A toothed track wheel has a belt flange on one side only, and this piece guides the belt's edge on the other. Distances run along the axle from the belt's middle. The belt's edge is at 8 mm, its inner face at 15.5 mm radius and its tread at 19 mm, on the glass. The wheel's face is at 8.3 mm, with a recess 25.2 mm across that keeps this bore to 5.5 mm. A fixed case wall stands at 9.8 mm, and a wheel hub up to 11 mm across passes through the middle. The piece goes on after the belt, turns with the wheel at 40 rpm and may rub lightly on the case. It works in damp air. Two wheels on each of two tracks make 200,000 a year.

There is only 1.5 mm between wheel and case, so this becomes a flat ring with a spigot. The flange is 1 mm thick and 17 mm in radius. It stands 1.5 mm above the belt's inner face and stays 2 mm off the glass.

The spigot is 2.5 mm long and 24.96 mm across, 0.12 mm clear of the recess all round, with a chamfered end so that it drops in by hand. It needs no key, since the belt drags it round. The case wall keeps it from coming out.

On the outer face a narrow land at about 12 mm radius stands 0.2 mm proud. It meets the case before the wide flange can, with 0.3 mm of play, and so rubs at a smaller radius. Acetal takes that rubbing dry. The open middle clears the hub.

The model, in CadQuery:

```python
"""Wheel cover. The second flange; its spigot sits in the wheel's rim, and the outer shell keeps it there."""

import cadquery as cq

WHEEL_HALF = 8.3
WHEEL_RIM_R = 12.6
FLANGE_R = 17
FLANGE_T = 1
HUB_HALF = 9.5


def turned(profile):
    """Revolves a profile of (radius, height) about the upright."""
    return cq.Workplane("XZ").polyline(profile).close().revolve(360, (0, 0), (0, 1))


r, top, tip = WHEEL_RIM_R - 0.12, WHEEL_HALF + FLANGE_T, WHEEL_HALF - 2.5
cover = turned([(r - 1.2, HUB_HALF), (r, HUB_HALF), (r + 0.4, top), (FLANGE_R, top), (FLANGE_R, WHEEL_HALF), (r, WHEEL_HALF), (r, tip + 0.3), (r - 0.3, tip), (r - 1.1, tip)])

result = cover
```
